- Closes the rear of a servo motor over its encoder and carries two signal receptacles. Must keep out water jets; 20,000 a year.
- Datum: axis and the housing's rear face; x to the right seen from behind, y up.
- Housing: spigot 74.85 across, 4 high; four M4 threads at radius 55.3, at 53° and every 90° on; a 3 mm dowel standing 3 proud at radius 48, 218°.
- A lead opening in the same face, 32.4 wide, from radius 54.6 to 69.2 above the axis, must be closed too.
- A 1.5 mm sponge gasket lies between, to be squeezed to 1.
- Inside: encoder 48 across, ending 36 behind the face; its spring plate, 8.5 behind the face, with corners at radius 34.8; a lead looped round it to radius 33.5 and depth 39.5.
- Receptacles face up at x = -18.5 and 6, 32.5 behind the face: 20 mm square flanges on gaskets squeezed to 0.8, 14 mm holes, M2.5 screws on a 15 mm square, solder cups 8 below the flange.
- Room: 65 mm behind the face.

Cup, flange, flap and receptacle seat come out of one die in A380, which suits 20,000 a year; one slide forms the upward holes.

The cup is 80 across with 2.9 mm walls. That leaves a 37 mm inside radius at the mouth and about 36 at the end, clear of the spring plate's corners at 34.8 and the lead's loop at 33.5. A pedestal 48 wide takes both square flanges side by side. Its top, 43.3 above the axis, keeps the solder cups some 36 up, clear of the encoder's 24 mm radius.

A flap 39 wide reaches 71.8 above the axis and closes the lead opening, so no separate lid is needed there. Since the screw pattern repeats every 90°, a 3.2 mm hole for the dowel lets the cover on one way only.

The gasket's land is milled 1 mm back round four solid pads. The screws therefore tighten metal on metal, and the sponge is always squeezed alike.

CAD program (OpenSCAD, mm):

```openscad
// Encoder cover, drawn about the motor's axis. Z runs to the rear from the motor's mounting face, so the housing's rear face lies at z = 145.

$fn = 96;
eps = 0.01;

STOCK = 0.5;  // on the machined faces of castings
DRAFT = 1.5;
LEAD_IN = 0.5;
FOAM_GAP = 1;
PITCH = 0.45;  // M2.5
TAP_DRILL = 2.05;  // M2.5
CLEARANCE = 4.5;  // M4
FLANGE_W = 130;
DOWEL_SLOT = 3.2;
HOUSING_END = 145;
COVER_SCREW_R = 55.3;
COVER_SCREW_ANGLE = 53;
// the housing's dowel, which clocks the cover
PEG_R = 48;
PEG_ANGLE = 218;
PEG_Z = 136;
PEG_L = 12;
COVER_SPIGOT_D = 75;
COVER_SPIGOT_END = 149;
COVER_Z = HOUSING_END + FOAM_GAP;
COVER_END = 188;
COVER_RIM_R = 56;
COVER_RIM_T = 3.8;
CUP_R = 40;
CUP_WALL = 2.9;
EAR_R = 5.3;
EAR_T = 4.4;
EAR_PAD_R = 4.5;
// closes the housing's lead opening
FLAP_W = 39;
FLAP_TOP = 71.8;
PEDESTAL_X = [-30, 18];
PEDESTAL_Z0 = 166.7;
PEDESTAL_TOP = 43.3;
PEDESTAL_CORE_Y = 39.5;
SIGNAL_Z = 177.5;
SIGNAL_X = -18.5;
BATTERY_X = 6;
SIGNAL_HOLE_D = 14;
SIGNAL_THREAD = 4;
SMALL_SCREWS = 15;

function polar(r, angle) = [r * cos(angle), r * sin(angle)];

function corners(a, b, centre = [0, 0]) =
    [for (s = [[1, 1], [-1, 1], [-1, -1], [1, -1]]) [centre[0] + s[0] * a / 2, centre[1] + s[1] * b / 2]];

function lean(length, angle = DRAFT) = length * tan(angle);

function unit(v) = v / norm(v);

// The arc of radius r that rounds corner b between its neighbours a and c
function corner_arc(a, b, c, r) =
    let (
        u = unit(a - b),
        v = unit(c - b),
        half = acos(u * v) / 2,
        m = b + unit(u + v) * r / sin(half),
        p = b + u * r / tan(half) - m,
        q = b + v * r / tan(half) - m,
        start = atan2(p[1], p[0]),
        turn = atan2(p[0] * q[1] - p[1] * q[0], p * q),
        n = max(2, ceil(abs(turn) / 5))
    )
    [for (i = [0:n]) m + polar(r, start + turn * i / n)];

// A polygon of [a, b] or [a, b, corner radius]
module outline(points) {
    n = len(points);
    xy = [for (p = points) [p[0], p[1]]];
    polygon([for (i = [0:n - 1])
        each len(points[i]) == 3
            ? corner_arc(xy[(i + n - 1) % n], xy[i], xy[(i + 1) % n], points[i][2])
            : [xy[i]]]);
}

// A round piece from its half section (r, z)
module revolve(points) {
    rotate_extrude($fn = 240) outline(points);
}

// A level plane at height y; its own y points to the front.
module deck(y, x = 0, z = 0) {
    translate([x, y, z]) rotate([-90, 0, 0]) children();
}

module cover_screws() {
    for (i = [0:3])
        rotate([0, 0, COVER_SCREW_ANGLE + 90 * i]) translate([COVER_SCREW_R, 0]) children();
}

function drilled_depth(thread) = thread + 3 * PITCH;

// A blind thread and its drilled core, going down from the workplane.
module tapped_hole(d, thread) {
    r = TAP_DRILL / 2;
    end = drilled_depth(thread);
    rotate_extrude($fn = 48)
        polygon([[0, eps], [d / 2, eps], [d / 2, -thread], [r, -thread], [r, -end], [0, -end - r / tan(70)]]);
}

PEG_AT = polar(PEG_R, PEG_ANGLE);
COVER_FACE = HOUSING_END - STOCK;  // the die's parting
COVER_REGISTER_PATH = [
    [COVER_SPIGOT_D / 2 + LEAD_IN, HOUSING_END],
    [COVER_SPIGOT_D / 2 + LEAD_IN, COVER_Z],
    [COVER_SPIGOT_D / 2, COVER_Z + LEAD_IN],
    [COVER_SPIGOT_D / 2, COVER_SPIGOT_END + 0.5],
    [COVER_SPIGOT_D / 2 - 1, COVER_SPIGOT_END + 1.5]
];
SIGNAL_HOLES = [for (x = [SIGNAL_X, BATTERY_X]) each corners(SMALL_SCREWS, SMALL_SCREWS, [x, SIGNAL_Z])];
COVER_PEG_END = PEG_Z + PEG_L + 0.5;
RIM = COVER_Z + COVER_RIM_T;

module flap_outline() {
    w = FLAP_W / 2;
    root = COVER_RIM_R - 8;
    outline([[-w - 1, root], [w + 1, root], [w, FLAP_TOP, 2.5], [-w, FLAP_TOP, 2.5]]);
}

module flap() {
    difference() {
        translate([0, 0, COVER_FACE]) linear_extrude(RIM - COVER_FACE) flap_outline();
        translate([0, COVER_RIM_R - 4, RIM - 0.2]) rotate([-2 * DRAFT, 0, 0])
            translate([-FLAP_W, -20, 0]) cube([2 * FLAP_W, 50, 5]);
    }
}

module cover_room() {
    r = CUP_R - CUP_WALL;
    end = COVER_END - CUP_WALL;
    revolve([[0, COVER_FACE - eps], [r, COVER_FACE - eps], [r - lean(end - COVER_FACE), end, 1.5], [0, end]]);
}

module pedestal_holes() {
    for (x = [SIGNAL_X, BATTERY_X])
        deck(PEDESTAL_TOP, x, SIGNAL_Z)
            translate([0, 0, -22]) cylinder(r1 = SIGNAL_HOLE_D / 2 - 0.9, r2 = SIGNAL_HOLE_D / 2, h = 22 + eps);
}

// Pedestal: its sides draw to the rear, its front leans for the slide
module pedestal() {
    w = PEDESTAL_X[1] - PEDESTAL_X[0];
    h = COVER_END - PEDESTAL_Z0 + 1;
    intersection() {
        translate([(PEDESTAL_X[0] + PEDESTAL_X[1]) / 2, PEDESTAL_TOP, PEDESTAL_Z0 - 1])
            linear_extrude(h, scale = [1 - 2 * lean(h) / w, 1 - 2 * lean(h) / 50])
                square([w, 50], center = true);
        rotate([90, 0, 90]) linear_extrude(2 * CUP_R, center = true)
            outline([[15, PEDESTAL_Z0 - 1], [PEDESTAL_TOP, PEDESTAL_Z0, 0.8], [PEDESTAL_TOP, COVER_END], [15, COVER_END]]);
    }
}

module cover_casting() {
    difference() {
        union() {
            revolve([
                [0, COVER_FACE], [COVER_RIM_R, COVER_FACE], [COVER_RIM_R - 0.2, RIM, 0.8], [CUP_R, RIM + 1, 2],
                [CUP_R - lean(COVER_END - RIM), COVER_END, 2], [0, COVER_END]
            ]);
            translate([0, 0, COVER_FACE]) cover_screws()
                cylinder(r1 = EAR_R, r2 = EAR_R - 0.25, h = COVER_Z + EAR_T - COVER_FACE);
            flap();
            pedestal();
        }
        cover_room();
        pedestal_holes();
        // Cored from behind between the receptacles
        translate([(SIGNAL_X + BATTERY_X) / 2, PEDESTAL_CORE_Y, COVER_END - 14])
            cylinder(r1 = 1.6, r2 = 2.1, h = 14 + eps);
    }
}

difference() {
    cover_casting();
    revolve(concat(
        [[0, 0], [FLANGE_W, 0], [FLANGE_W, HOUSING_END]],
        COVER_REGISTER_PATH,
        [[0, COVER_REGISTER_PATH[4][1]]]
    ));
    // The gasket's land is milled down round four pads
    translate([0, 0, HOUSING_END - eps]) linear_extrude(FOAM_GAP + eps) difference() {
        circle(FLANGE_W);
        cover_screws() circle(EAR_PAD_R);
    }
    translate([0, 0, HOUSING_END - eps]) cover_screws()
        cylinder(d = CLEARANCE, h = FOAM_GAP + EAR_T + 2 * eps);
    for (hole = SIGNAL_HOLES)
        deck(PEDESTAL_TOP, hole[0], hole[1]) tapped_hole(2.5, SIGNAL_THREAD);
    translate([PEG_AT[0], PEG_AT[1], HOUSING_END - eps])
        cylinder(d = DOWEL_SLOT, h = COVER_PEG_END - HOUSING_END + eps);
}
```
